The plastic outer nut of a linear actuator is set to within a few degrees on the rotor's nose and must then be locked there. Ahead of the motor's mounting face, the nose has a shoulder at 3.9 mm and an M13 x 0.75 thread from 5.1 to 12 mm; the plastic nut's rear face, 19 mm across with spanner flats of 16, stands at 7.4 mm, and the locking piece has to fit between shoulder and nut. It turns at up to 600 rpm, works within a space 25 mm across, holds against about 200 N along the axis, and must come loose again for resetting; 10,000 a year.

Only 3.5 mm lies between the shoulder and the plastic nut, so a thin hexagon nut is the natural lock. Mine is 2.7 mm thick. That leaves 0.8 mm behind it, about one turn, to back it off for resetting. With the shaft's thread starting at 5.1 mm, 2.3 mm of it is engaged, three turns of the fine pitch, which is plenty for 200 N.

It clamps against plastic, so steel would gain nothing. I turn it from 6061-T6 hexagon bar, which brings the flats with it. They are 16 mm apart, the same as on the plastic nut, so one size of spanner fits both nuts.

The corners are turned down to 17.6 mm and chamfered on both sides. They stay within the 19 mm circle of the plastic nut's base, and either face can go against it.

CAD program (OpenSCAD, mm):

```openscad
// Jam nut. z = 0 is its rear face, 4.7 mm ahead of the motor's mounting face when it is tight against the plastic nut.

$fn = 96;

LEAD_IN = 0.3;
NOSE_THREAD = 13;
JAM_AF = 16;
JAM_CORNERS = 17.6;
JAM_T = 2.7;

eps = 0.01;

module hexagon(af) {
    circle(r = af / 2 / cos(30), $fn = 6);
}

module nut() {
    c = LEAD_IN;
    r = JAM_CORNERS / 2;
    intersection() {
        translate([0, 0, -eps])
            linear_extrude(height = JAM_T + 2 * eps)
                hexagon(JAM_AF);
        // A half section (radius, z) to revolve about the axis.
        rotate_extrude()
            polygon([
                [NOSE_THREAD / 2, 0],
                [r - 2 * c, 0],
                [r, c],
                [r, JAM_T - c],
                [r - 2 * c, JAM_T],
                [NOSE_THREAD / 2, JAM_T]
            ]);
    }
}

nut();
```
